Liquid leaves a drone's spray tank through a threaded outlet under its sump. The tank itself is moulded too coarsely for a thread or a seal.

- Datum: the sump's flat underside, on the outlet's axis; depths run downward.
- The tank is HDPE, 2.5 mm thick, with a 25 mm hole in a flat 42 mm across. The joint must be permanent and leakproof.
- A cap with a female M36 x 2 thread starts at depth 2. It holds a flat gasket, 21 x 33.8 mm, whose face lies at depth 12 before it is pressed.
- A strainer enters from below: thimble 20.6 mm across, flange 23.6 x 1.2 mm. The closed cap must trap its flange.
- The cap is tightened by hand and removed daily for cleaning.
- Pesticide, grit.
- 400 a year.

A leakproof joint to HDPE calls for the same plastic, spin-welded, and a round part suits that. It is turned from HDPE bar: 400 a year don't need a mould, and thread and bead come out true to each other.

A 24.6 mm spigot centres it in the tank's hole. The flange, 41 mm across and 1.5 mm thick, is the weld face and just fits the 42 mm flat. It ends 0.5 mm above the cap's skirt.

Below a relief the M36 x 2 thread runs for about 6 mm, three turns. The mouth is at depth 12.3, so it sinks 0.3 mm into the gasket. It touches only with a bead 1 mm wide, which seals at hand force where a full face would not.

The bore is 21 mm. Its mouth is opened to 24 mm, 1.5 mm deep. The strainer's 1.2 mm flange then ends level with the gasket's face, and the closed cap traps it.

The model, in OpenSCAD:

```openscad
// Outlet neck, mouth down on the z axis. The sump's underside, from which the depths run down, lies at z = 155.

$fn = 96;

sump_z = 155;
sump_hole = 25;
outlet_thread = 36;
outlet_z = 142.7;
outlet_hole = 21;
strainer_seat = 24;
strainer_depth = 1.5;
// the neck ends in a bead, which a hand presses 0.3 into a gasket of 40 Shore A
bead_w = 1;
bead_h = 0.8;

// (radius, height) points
outlet_profile = [
    [outlet_hole / 2, sump_z + 2.4],
    [sump_hole / 2 - 0.6, sump_z + 2.4],
    [sump_hole / 2 - 0.2, sump_z + 2],
    [sump_hole / 2 - 0.2, sump_z],
    [20.5, sump_z],
    [20.5, sump_z - 1.5],
    [outlet_thread / 2 - 1.4, sump_z - 1.5],
    [outlet_thread / 2 - 1.4, sump_z - 4.65],
    [outlet_thread / 2, sump_z - 4.65],
    [outlet_thread / 2, outlet_z + bead_h + 0.6],
    [outlet_thread / 2 - 0.6, outlet_z + bead_h],
    [strainer_seat / 2 + bead_w + bead_h, outlet_z + bead_h],
    [strainer_seat / 2 + bead_w, outlet_z],
    [strainer_seat / 2, outlet_z],
    [strainer_seat / 2, outlet_z + strainer_depth],
    [outlet_hole / 2, outlet_z + strainer_depth]
];

module neck() {
    rotate_extrude()
        polygon(outlet_profile);
}

neck();
```
